- Friction face of the spring-closed brake on a hoist's motor shaft; it keeps the load up when the power is off.
- One sits on each side of a steel disc that is 60 mm across and 3 mm thick, with a hexagonal hole of 22.2 mm across flats.
- One face rubs on a fixed steel plate with a bore of 32 mm, the other on a steel armature with a bore of 25.5 mm.
- Three posts with 8 mm shims stand round the disc on a 71 mm circle.
- Six springs press with 172 N in all. The rated load puts 1.1 N m on the brake, the 125% test 1.4 N m. It must hold with one spring broken.
- Rated speed 2,740 rpm, 200 starts an hour; dry, behind a dust ring.
- Shims take up 0.8 mm of wear, shared by both faces.
- Two per hoist: 4,000 a year.

Torque comes from force, friction and radius, and the force is given. A phenolic friction compound gives about 0.35 against steel. It is pressed hot and cured in a mould, which suits a flat ring at 4,000 a year.

The ring uses the disc's full 60 mm, which stays 1.5 mm clear of the shims. Its bore is 40 mm, so the mean radius is 25 mm and the brake holds 172 x 0.35 x 2 x 0.025 = 3.0 N m. With five springs it is 2.5 N m, still well over the 1.4 of the load test. Carried in to the fixed plate's 32 mm bore, the same force would act at 23 mm and hold only 2.8 N m.

The area is 1,571 mm², so the pressure is 172 / 1,571 = 0.11 N/mm². The lining is 1.5 mm thick. Its share of the wear is 0.4 mm, which leaves 1.1 mm when the shims are used up. The back is plain and flat for bonding to the disc.

The part in build123d (millimetres):

```python
"""Brake lining."""

from build123d import *

BRAKE_DISC_D = 60
BRAKE_LINING_T = 1.5


def outline(corners):
    """A polygon of (u, v) or (u, v, corner radius)."""
    points = [c[:2] for c in corners]
    if sum(a[0] * b[1] - b[0] * a[1] for a, b in zip(points, points[1:] + points[:1])) < 0:
        points.reverse()
    with BuildSketch() as flat:
        Polygon(*points, align=None)
        for u, v, *radius in corners:
            if radius and radius[0]:
                fillet(flat.vertices().sort_by_distance((u, v, 0))[0], radius[0])
    return flat.sketch


def turn(*profile, mode=Mode.ADD):
    """Revolves a profile of (diameter, z) or (diameter, z, corner radius) about z."""
    revolve(Plane.XZ * outline([(d / 2, *rest) for d, *rest in profile]), Axis.Z, mode=mode)


def shaft(start, *steps, bore=0, edge=0.5, mouth=0, reliefs=(), leads=()):
    """Turns steps of (diameter, end), with both ends chamfered; the shoulders at reliefs get an undercut DIN 509 E, those at leads a lead-in."""
    (first, _), (last, end) = steps[0], steps[-1]
    profile = [(bore, start + mouth), (bore + 2 * mouth, start), (first - 2 * edge, start), (first, start + edge)]
    for (before, z), (after, _) in zip(steps, steps[1:]):
        small, large, way = min(before, after), max(before, after), 1 if after > before else -1
        root = [(small, z - 2 * way), (small - 0.4, z - 1.2 * way), (small - 0.4, z, 0.4)] if z in reliefs else [(small, z)]
        rim = [(large - 0.8, z), (large, z + 1.1 * way)] if z in leads else [(large, z)]
        profile += (root + rim)[::way]
    profile += [(last, end - edge), (last - 2 * edge, end), (bore + 2 * mouth, end), (bore, end - mouth)]
    turn(*dict.fromkeys(profile))


outside = BRAKE_DISC_D
bore = 40
length = BRAKE_LINING_T
edge = 0
mouth = 0

with BuildPart() as part:
    shaft(0, (outside, length), bore=bore, edge=edge, mouth=mouth)

result = part.part
```
